A toy's propeller has to come off its motor by hand and go back on at any angle, and this part joins the two. The motor's 2 mm shaft, knurled to 2.15 at its end, stands 8.1 mm out of the motor's boss; the propeller's hub, 10 mm across and 8.6 long, has its mouth 5.5 mm from that boss. From the mouth, the hub's bore narrows from 6.5 mm by 0.5 degrees a side to a step 7.6 mm deep, where it opens to 7.4 mm, and six notches in the mouth are 1.3 mm wide and 2.7 deep with a 90-degree roof, and flare toward the motor until only pointed teeth stand between them, which guide a lug in from any angle. It turns at 7,700 rpm with 1.4 mN·m, or 6.4 stalled, thrust pushes the hub on, and removal must take less than 15 N; 50,000 are needed a year.

Pressing on a shaft and springing many times both suit acetal, and moulding makes the whole shape in one shot.

A 4.2 mm boss grips 6 mm of the shaft in a 1.95 mm bore, so the knurl bites 0.2 mm. The blind end sets the depth and leaves 2.1 mm to the motor.

Three pointed lugs, 1.1 mm wide, drop into every second notch. Their 90-degree points match the notch roofs and seat the hub. At stall each carries about 6.4 / 3 / 4.1 = 0.5 N. Three fins, 6.4 mm across at the mouth, centre the bore.

Between the fins stand three catches, 0.85 mm thick and free for about 5.2 mm up to a 0.3 mm barb. Bending them in strains the root by 1.5 x 0.85 x 0.3 / 5.2² = 1.4 %, from which acetal springs back. The barb's sloped face lets the hub go at an estimated 10 N, still to be tested.

The part in FreeCAD (millimetres):

```python
"""Propeller driver. Origin in the mouth of the propeller's hub. Three fins centre the hub, their lugs seat and turn it, and three catches between them keep it on."""

import FreeCAD as App
import Part
from FreeCAD import Vector
from math import radians, tan

DRAFT = 1
FIT_DRAFT = 0.5
LEAD_IN = 0.3
MOTOR_X = -76.5
CAN_L = 23
BOSS_H = 2
SHAFT_D, SHAFT_OUT = 2, 8.1  # its end is knurled to 2.15, which bites 0.2 into the driver, and is drawn plain
SHAFT_END = CAN_L + BOSS_H + SHAFT_OUT
PROP_X = -112
PROP_HUB_D, PROP_HUB_FRONT, PROP_HUB_BACK = 10, 5, 3.6
DRIVER_D, DRIVER_PRESS, HUB_PLAY = 6.4, 0.05, 0.1  # the press on the shaft, and the play in the hub
DRIVER_L, DRIVER_NOSE_D, DRIVER_NOSE_L = PROP_HUB_FRONT + PROP_HUB_BACK, 4.2, 3.4
LUGS = 3
LUG_W = 1.1
LUG_H = 2.7
CLICK_Z = 7.6
CLICK_BARB = 0.3
CLICK_RAMP = 55
CLICK_W, CLICK_T, CLICK_TAPER = 2.2, 0.85, 3
CLICK_R = (DRIVER_D + HUB_PLAY) / 2 - CLICK_Z * tan(radians(FIT_DRAFT))  # the hub's bore at its step
CLICK_TOE = CLICK_Z + CLICK_BARB / tan(radians(CLICK_RAMP))  # a barb's crest
DRIVER_X = PROP_X + PROP_HUB_FRONT
DRIVER_SEAT = SHAFT_END - (MOTOR_X - DRIVER_X)  # the shaft's end, from the hub's mouth


def lean(height, angle=DRAFT):
    """How far a drafted wall leans in over its height."""
    return height * tan(radians(angle))


def polygon(points):
    """A closed wire through the points"""
    return Part.makePolygon(points + points[:1])


def oblong(length, width, z):
    x, y = length / 2, width / 2
    return polygon([Vector(-x, -y, z), Vector(x, -y, z), Vector(x, y, z), Vector(-x, y, z)])


def drafted(length, width, height, angle=DRAFT):
    """An oblong extruded up from z = 0; it narrows as it goes."""
    inset = 2 * lean(height, angle)
    return Part.makeLoft([oblong(length, width, 0), oblong(length - inset, width - inset, height)], True, True)


def revolved(points, seam=0):
    """A profile of (radius, z) points revolved about z, with its seam at an angle from x"""
    profile = Part.Face(polygon([Vector(r, 0, z) for r, z in points]))
    return profile.rotated(Vector(), Vector(0, 0, 1), seam).revolve(Vector(), Vector(0, 0, 1), 360)


def polar(shape, start=0):
    """Copies of a shape, spaced evenly about z"""
    return [shape.rotated(Vector(), Vector(0, 0, 1), start + i * 360 / LUGS) for i in range(LUGS)]


def catch_sector():
    """The room between the tapering sides of one of the driver's catches, which lies along x"""
    foot = CLICK_W / 2
    tip = foot - lean(DRIVER_L, CLICK_TAPER)
    outline = polygon([Vector(0, -foot, 0), Vector(0, foot, 0), Vector(0, tip, DRIVER_L), Vector(0, -tip, DRIVER_L)])
    return Part.Face(outline).extrude(Vector(PROP_HUB_D / 2, 0, 0))


def driver_catch():
    """A finger that springs from the driver's boss, with a barb that bears on the hub's step"""
    back, crest = CLICK_R - 0.03, CLICK_R + CLICK_BARB
    heel = CLICK_Z + (back - CLICK_R) / tan(radians(CLICK_RAMP))
    inside = back - CLICK_T
    finger = revolved([(SHAFT_D / 2, 0), (back - lean(heel, FIT_DRAFT), 0), (back, heel), (crest, CLICK_TOE), (crest, CLICK_TOE + 0.1), (back - 0.1, DRIVER_L), (inside + 0.05, DRIVER_L),
                       (inside - 0.05, DRIVER_SEAT), (SHAFT_D / 2, DRIVER_SEAT)], 180)
    return finger.common(catch_sector())


seat, nose, fin = (SHAFT_D - DRIVER_PRESS) / 2, DRIVER_NOSE_D / 2, DRIVER_D / 2 - lean(CLICK_Z, FIT_DRAFT)

# fins
blade = drafted(PROP_HUB_D / 2 + LUG_W / 2, LUG_W, DRIVER_L, FIT_DRAFT).translated(Vector(PROP_HUB_D / 4, 0, 0))
blades = polar(blade, 180 / LUGS)
fins = blades[0].multiFuse(blades[1:]).removeSplitter()
fins = fins.common(revolved([(0, 0), (DRIVER_D / 2, 0), (fin, CLICK_Z), (fin - 2 * LEAD_IN, DRIVER_L), (0, DRIVER_L)]))

# the boss round the shaft
boss = revolved([(0, -DRIVER_NOSE_L), (nose - lean(DRIVER_NOSE_L), -DRIVER_NOSE_L), (nose, 0), (nose - lean(DRIVER_SEAT), DRIVER_SEAT), (nose - 1, DRIVER_SEAT + 1), (0, DRIVER_SEAT + 1)], 180)

# lugs
lug_outline = [(-LUG_W / 2, 0), (LUG_W / 2, 0), (LUG_W / 2, LUG_H - LUG_W / 2), (0, LUG_H), (-LUG_W / 2, LUG_H - LUG_W / 2)]
lug = Part.Face(polygon([Vector(SHAFT_D / 2, y, z) for y, z in lug_outline])).extrude(Vector((PROP_HUB_D - SHAFT_D) / 2, 0, 0))

driver = fins.multiFuse([boss] + polar(lug, 180 / LUGS) + polar(driver_catch())).removeSplitter()

# the shaft's seat
driver = driver.cut(revolved([(0, -DRIVER_NOSE_L), (seat + LEAD_IN, -DRIVER_NOSE_L), (seat, LEAD_IN - DRIVER_NOSE_L), (seat, DRIVER_SEAT), (0, DRIVER_SEAT)]))

result = driver.removeSplitter()
Part.show(result)
```
